This panel closes the back of a water bath's steel case, carries the mains inlet and lets warm air out. Measure from the tank's axis (x = y = 0, rear towards +y) and the bench (z = 0).

The case has two upright returns, x = ±137.5 to ±157.5, whose inner faces lie at y = 101. Its corners leave x ±156 free, from z = 11 to 171. The flat base closes the case from below at z = 11. Two rear feet are screwed up through it with M4 at (±140, 90), each carrying about 40 N. A cable clip's M4 stud stands at (0, 93).

The inlet is a snap-in C14 for a 1 mm panel, cut-out 32 wide × 27.5 high, centred at x = −110, z = 34. Unplugging pulls on it with up to 50 N. A drip hood 50 wide sits above it, its tab at z = 60 to 74. The inlet's earth lead goes to an M4 × 10 weld stud on the panel's inner face, at x = −72, z = 45.

Air inside may reach 50 °C. Fingers must not get in. Quantity: 3,000 a year.

The inlet settles the thickness: its snaps grip a 1 mm panel. I therefore use 1 mm DC01 steel, laser cut with one bend, then spot welded to the case and powder coated with it. The land behind the inlet's snaps is masked, so that paint does not thicken it. The earth stud is welded on before painting and masked too, flange and thread, so that the earth lead meets bare metal.

The panel is 311 mm wide. That overlaps each return by 18 mm for the welds and stays clear of the case's corner bends.

A 20 mm flange turns forward along the bottom and takes the rear feet. Its two 5.4 mm holes are for M4 clinch nuts, 9 mm from the free edge. A third hole, 4 mm, holds a cable clip's stud.

Air passes through 22 upright slots, 30 × 3 mm, in rows at z = 45 and 125. Cooler air can enter low while warm air leaves high. At 3 mm wide they keep fingers out, and together they open about 19 cm² (22 × 88 mm²). They lie within x ±52, clear of the inlet and its hood.

The model, in CadQuery:

```python
"""Rear panel."""

import cadquery as cq

SHEET = 1
FLANGE = 20
FOOT_H = 10
BODY_Z, BODY_TOP = FOOT_H + SHEET, 171
BODY_X = 173
BODY_REAR = 102
BODY_CUT = 15.5
REAR_FEET = [(x, 90) for x in (-140, 140)]
REAR_Y = BODY_REAR - SHEET
INLET_X, INLET_Z, INLET_CUT = -110, 34, (32, 27.5)  # for an IEC 60320 C14 inlet with fuse
VENT, VENT_PITCH, VENTS, VENT_Z = (30, 3), 10, 11, (45, 125)
REAR_CLIP = (0, 93)
CLINCH_M4 = 5.4
STUD_M4 = 4

# Spot welded to the housing
panel = (
    cq.Workplane("YZ")
    .polyline([
        (REAR_Y - FLANGE, BODY_Z),
        (REAR_Y, BODY_Z),
        (REAR_Y, BODY_TOP),
        (REAR_Y - SHEET, BODY_TOP),
        (REAR_Y - SHEET, BODY_Z + SHEET),
        (REAR_Y - FLANGE, BODY_Z + SHEET),
    ])
    .close()
    .extrude(BODY_X - BODY_CUT - 2, both=True)
)
panel = (
    panel.edges("|X")
    .edges(cq.selectors.NearestToPointSelector((0, REAR_Y - SHEET, BODY_Z + SHEET)))
    .fillet(SHEET)
)
panel = (
    panel.edges("|X")
    .edges(cq.selectors.NearestToPointSelector((0, REAR_Y, BODY_Z)))
    .fillet(2 * SHEET)
)

rear = cq.Workplane("XZ", origin=(0, REAR_Y, 0))
inlet = (
    rear.center(INLET_X, INLET_Z)
    .placeSketch(cq.Sketch().rect(*INLET_CUT).vertices().fillet(2))
    .extrude(SHEET)
)
vents = (
    rear.pushPoints([((i - (VENTS - 1) / 2) * VENT_PITCH, z) for z in VENT_Z for i in range(VENTS)])
    .slot2D(*VENT, 90)
    .extrude(SHEET)
)

flange = cq.Workplane("XY", origin=(0, 0, BODY_Z))
feet = flange.pushPoints(REAR_FEET).circle(CLINCH_M4 / 2).extrude(SHEET)
clip = flange.pushPoints([REAR_CLIP]).circle(STUD_M4 / 2).extrude(SHEET)

result = panel.cut(inlet).cut(vents).cut(feet).cut(clip)
```
